The hydraulic tank of a mower for 55 degree banks is a welded aluminium box with 3 mm walls, 140 mm wide and 156 mm long, with oil standing 155 mm deep. It needs a connection for the suction hose, 40 mm above the bottom and midway along the tank, and an identical one for the return. Each goes through an 18.3 mm hole in a side wall. The hose has a 12 mm bore, and its fitting grips a plain round stub of 18 mm over at least 12 mm. The pump must never draw air, whichever way the machine leans. Make 200 a year.

A mouth flush with the wall would lie 70 mm off the tank's middle. With that wall uphill at 55°, the suction would have (155 − 40) × cos 55° − 70 × sin 55°, under 10 mm of oil over it. So the port carries its own pipe to the middle: a spigot reaching 70 mm in from the wall's outer face, where roughly 60 mm of oil remains.

The bore is 12 mm throughout, like the hose, so nothing throttles the suction. Outside, a collar of 24 × 5 mm stops against the wall and takes the weld. Beyond it stands the 18 mm stub, 17 mm long with a tapered tip for the fitting.

It is turned from 6061-T6, which welds to the tank. The bore is 92 mm long, nearly eight diameters, so it is drilled from both ends.

The part in FreeCAD (millimetres):

```python
"""Oil port."""

import FreeCAD as App
import Part
from FreeCAD import Vector

OIL_W = 140

PORT_REACH = OIL_W / 2  # suction and return open in the tank's middle, where the oil covers them on any slope


def make_oil_port():
    points = [(6, -PORT_REACH), (9, -PORT_REACH), (9, 0), (12, 0), (12, 5), (9, 5), (9, 19), (8, 22), (6, 22)]
    profile = Part.makePolygon([Vector(x, 0, z) for x, z in [*points, points[0]]])
    return Part.Face(profile).revolve(Vector(0, 0, 0), Vector(0, 0, 1), 360)


result = make_oil_port()
Part.show(result)
```
